Design the front panel of a 1U rack dock, 30,000 a year, which bolts to an EIA-310 rack with M6 screws on 465.1 x 31.75 mm centres and carries everything behind it. Along its horizontal centreline, measured from its middle, it must admit a light ring 25.0 mm square with 1.3 mm corners at 204.8 left, show a display through a 38 x 16.5 view at 146.3 left, clear a jack 16.2 wide and 13.4 high at 158 right, and let a thin pin reach a reset switch at 174.6 right. A docking bay fixed between 176 left and 32 right loads it with 10 N downward, 48 mm behind, and may sag by 1 mm there; it is the visible face, indoors. The bay, the cover and two boards are screwed to thirteen M3 bushes welded to its back, and two earthing fingers of the jack's shield press on bare metal there, about 9.4 mm to each side of the jack's middle.

The rack fixes the outline: 482.6 mm wide, and 43.6 high, which leaves 0.85 mm within the 44.45 mm unit. At this volume a flat 5052 aluminium blank, pierced and cut from strip and powder coated, suits it. The bushes are welded on before the coat and their threads plugged. On the back, a patch 4 mm wide and 6 high at each side of the jack's hole, level with its middle, is masked: powder there would cut the shield off from the panel.

Thickness follows from twist. Of the 56 mm from the bay to the left rack screws, the ring's hole weakens 25. In all, 480 N·mm turns a 2.5 mm sheet by 480 / 26,000 x (31 / 227 + 25 / 95) = 0.0074 rad, about 0.35 mm of sag; 1.5 mm would sag 1.6.

The ring's hole is 25.4 mm square, 0.2 mm clear all round, and the jack's is 16.8 x 14, 0.3 mm clear. A 2 mm hole admits a pin but no fingertip. The rack slots, 11.5 x 6.8 mm, allow sideways adjustment. The narrowest web, between slot and long edge, is 2.5 mm, as wide as the sheet is thick, so it can still be pierced cleanly.

The part in CadQuery (millimetres):

```python
"""Panel."""

import cadquery as cq

PANEL_W, PANEL_H, PANEL_T, PANEL_R = 482.6, 43.6, 2.5, 1.25
SLOT_L, SLOT_W, SLOT_PITCH = 11.5, 6.8, (465.1, 31.75)
RING_X, RING, RING_R = -204.8, 25.4, 1.5
WINDOW_X, WINDOW_W, WINDOW_H = -146.3, 38, 16.5
JACK_X = 158
JACK_W = 16.2
JACK_H = 13.4
JACK_GAP = 0.3
RESET_X, RESET_D = 174.6, 2
OPENINGS = [(RING_X, RING, RING, RING_R), (WINDOW_X, WINDOW_W, WINDOW_H, 0.5),
            (JACK_X, JACK_W + 2 * JACK_GAP, JACK_H + 2 * JACK_GAP, 0.5)]

panel = (
    cq.Workplane("XY")
    .box(PANEL_W, PANEL_H, PANEL_T, centered=(True, True, False))
    .edges("|Z")
    .fillet(PANEL_R)
    .faces(">Z")
    .workplane(origin=(0, 0, 0))
    .rarray(*SLOT_PITCH, 2, 2)
    .slot2D(SLOT_L, SLOT_W)
    .cutThruAll()
    .faces(">Z")
    .workplane(origin=(RESET_X, 0, 0))
    .hole(RESET_D)
)

for x, width, height, radius in OPENINGS:
    opening = (
        cq.Workplane("XY", origin=(x, 0, 0))
        .rect(width, height)
        .extrude(PANEL_T)
        .edges("|Z")
        .fillet(radius)
    )
    panel = panel.cut(opening)

result = panel
```
